One of two side pivots that join a prosthetic hand to its forearm shell. The wearer's wrist passes between them.
- Datum: the hand's mid-plane, measured outward along the pivot's axis.
- The forearm's ear lies from 27 to 31.3 mm and must turn freely. The palm's ear lies from 31.5 to 33.9 mm and must not turn on the pivot. Both are nylon and can be bored to suit.
- Nothing may stand inside 27 mm: skin is there.
- A separate cap with an M6 thread comes in from outside and bears on the palm's ear at 33.9 mm.
- The cords' pull and the wearer's push put up to 90 N across one pivot. Swing up to 60°, many times a day.
- Sweat and tap water; no lubrication.
- 200 a year.

The skin limit means the pin goes in from inside and ends flush. A flange of 17 mm, only 1 mm thick, sinks into the forearm's ear at 27 mm.

Next comes a 13 mm journal for that ear. At 90 N on the 2.7 mm that bear between the lead-ins, the pressure is 2.6 MPa, low enough for dry nylon at this slow swing. The journal ends in a shoulder at 31.5 mm. The cap pulls the palm's ear against it, so the pin stands square and the forearm's ear keeps its play.

The spigot through the palm's ear is 10 mm, with a flat 4 mm from the axis that stops it turning. It ends at 33.7 mm, 0.2 mm short of the cap's seat, so the cap clamps the ear and not the pin. The M6 thread runs right through, because the pin is only 6.7 mm long and the cap needs most of it.

Nylon 12 doesn't rust. Turning gives a rounder, smoother journal than printing; the flat is milled afterwards.

CAD program (CadQuery, mm):

```python
"""Wrist pin. A binding post that goes in from the inside: a flush flange, the gauntlet's journal, and a flatted spigot for the palm's ear. It is tapped right through"""

import cadquery as cq

PIN_PLAY = 0.2  # how far the spigot ends short of the cap's seat
LEAD_IN = 0.3
PALM_EAR_IN = 31.5
ARM_EAR_IN = 27
WRIST_PIN, WRIST_FLANGE, FLANGE = 13, 17, 1
SPIGOT, SPIGOT_FLAT = 10, 4
CAP_FROM = 33.9
CAP_THREAD = 6


def post_outline():
    """Radius and y, from the spigot's end over the journal to the flange's inner face"""
    end, spigot, journal, flange = CAP_FROM - PIN_PLAY, SPIGOT / 2, WRIST_PIN / 2, WRIST_FLANGE / 2
    return [(spigot - LEAD_IN, end), (spigot, end - LEAD_IN), (spigot, PALM_EAR_IN), (journal - LEAD_IN, PALM_EAR_IN), (journal, PALM_EAR_IN - LEAD_IN),
            (journal, ARM_EAR_IN + FLANGE), (flange, ARM_EAR_IN + FLANGE), (flange, ARM_EAR_IN + LEAD_IN), (flange - LEAD_IN, ARM_EAR_IN)]


outline = post_outline()
pin = (
    cq.Workplane("XY")
    .polyline([(CAP_THREAD / 2, outline[0][1]), *outline, (CAP_THREAD / 2, ARM_EAR_IN)])
    .close()
    .revolve(360, (0, 0, 0), (0, 1, 0))
)
flat = (
    cq.Workplane("XY")
    .box(SPIGOT, SPIGOT, SPIGOT, centered=(True, False, False))
    .translate((0, PALM_EAR_IN, SPIGOT_FLAT))
)

result = pin.cut(flat)
```
